- Insulates the coils from the steel in one winding slot of a stepper motor's stator. Up to 48 V, windings up to 105 °C. The wound coils are varnished and baked with the liner in place.
- Datum: the motor's axis. The slot lies between two poles 45° apart.
- Pole necks are 4.5 mm wide. The shoes' backs lie 17 mm out and reach 5.35 mm beside each pole's axis. The slot's back lies 22.4 mm out. Corners: R0.7 at the necks, R8 in the middle of the back.
- The stack is 60 mm long, give or take 0.25 mm. An end insulator at each end has a recess of the slot's shape, 2 mm deep.
- Between shoe and back the coil needs 4.35 mm.
- A winding needle 2 mm wide passes through the slot's mouth, about 3.1 mm wide.
- 160,000 a year, eight in each motor.

The liner has the same section from end to end, so it is a PET profile cut to length. That needs no folding and no mould. Plain extruded PET softens near 75 °C, so the profile must be crystallised, and heat-set above the varnish's baking temperature before it is cut.

- Its wall is 0.45 mm, and its outside lies 0.05 mm inside the slot all round. Without that play, a profile slightly over size would jam in the stack. The slot gives 22.4 - 17 = 5.4 mm, and play and wall on both sides leave 4.4 mm for 4.35 mm of wire. A wall over 0.525 mm would not fit. Even 0.05 mm over, the 0.45 mm wall leaves 4.4 mm, since the wire can press it out against the steel.
- The section follows the slot from one shoe, round necks and back, to the other shoe. It ends 5.5 mm beside each pole's axis, 0.15 mm past the shoe's tip, so wire cannot touch the steel edge. Where the liner's play lets it move against a neck, it still ends 0.1 mm past the tip. The mouth stays 2.9 mm wide for the needle.
- It is 63.6 mm long and stands 1.8 mm out of the stack at each end. This covers the joint with the end insulators, where a bare gap would let wire reach the stack. Their recesses are 2 mm deep, which leaves 0.2 mm at each end. With a stack 0.25 mm short, 0.15 mm is left in all, so the liner may be cut at most 0.1 mm too long.

The part in OpenSCAD (millimetres):

```openscad
// Slot liner. Polyester channel of the slot's section, which stands out of the stack at both ends.

$fn = 96;

POLES = 8;
POLE_PITCH = 360 / POLES;
SHEET_T = 0.5;
SHEETS = 120;
STACK_L = SHEETS * SHEET_T;
NECK_W = 4.5;
SHOE_U = 17;
SLOT_BACK_U = 22.4;
SLOT_FILLET = 0.7;
SLOT_BACK_FILLET = 8;
LINER_T = 0.45;
LINER_PLAY = 0.05;  // all round, so that it slides through the stack
LINER_V = 5.5;      // it covers the shoes to their tips,
LINER_LAP = 1.8;    // and runs on into both end forms
LINER_L = STACK_L + 2 * LINER_LAP;

function reversed(list) = [for (i = [len(list) - 1 : -1 : 0]) list[i]];

// The points of the corner p = [x, y, radius] between its neighbours a and b.
function rounded(a, p, b) =
    let (q = [p[0], p[1]], r = p[2])
    r == 0 ? [q] :
    let (
        to_a = [a[0], a[1]] - q,
        to_b = [b[0], b[1]] - q,
        da = to_a / norm(to_a),
        db = to_b / norm(to_b),
        half = acos(da * db) / 2,
        centre = q + (da + db) / norm(da + db) * r / sin(half),
        start = q + da * r / tan(half) - centre,
        first = atan2(start[1], start[0]),
        sweep = sign(cross(db, da)) * (180 - 2 * half),
        steps = ceil($fn * abs(sweep) / 360)
    )
    [for (i = [0 : steps]) let (t = first + sweep * i / steps) centre + r * [cos(t), sin(t)]];

// A closed outline through corners [x, y, radius].
module outline(corners) {
    n = len(corners);
    polygon([
        for (i = [0 : n - 1])
            each rounded(corners[(i + n - 1) % n], corners[i], corners[(i + 1) % n])
    ]);
}

// The place (u, v) of the pole that lies above the slot on +x.
function beside_pole(u, v) =
    let (c = cos(POLE_PITCH / 2), s = sin(POLE_PITCH / 2))
    [u * c + v * s, u * s - v * c];

// The corners of an outline that is symmetric about x, from its upper half and its middle corner.
function mirrored(upper, middle) =
    concat(upper, [middle], [for (p = reversed(upper)) [p[0], -p[1], p[2]]]);

// Corners of a winding slot from one shoe to the next, ending tip_v beside the poles' axes,
// and moved into the slot by inset.
function slot_wall(tip_v, inset = 0) =
    let (
        shoe = SHOE_U + inset,
        neck = NECK_W / 2 + inset,
        back = SLOT_BACK_U - inset,
        middle = [back / cos(180 / POLES), 0, SLOT_BACK_FILLET - inset]
    )
    mirrored([
        concat(beside_pole(shoe, tip_v), 0),
        concat(beside_pole(shoe, neck), SLOT_FILLET - inset),
        concat(beside_pole(back, neck), SLOT_FILLET - inset)
    ], middle);

module liner_outline() {
    outline(concat(
        slot_wall(LINER_V, LINER_PLAY),
        reversed(slot_wall(LINER_V, LINER_PLAY + LINER_T))
    ));
}

module liner() {
    linear_extrude(height = LINER_L)
        liner_outline();
}

liner();
```
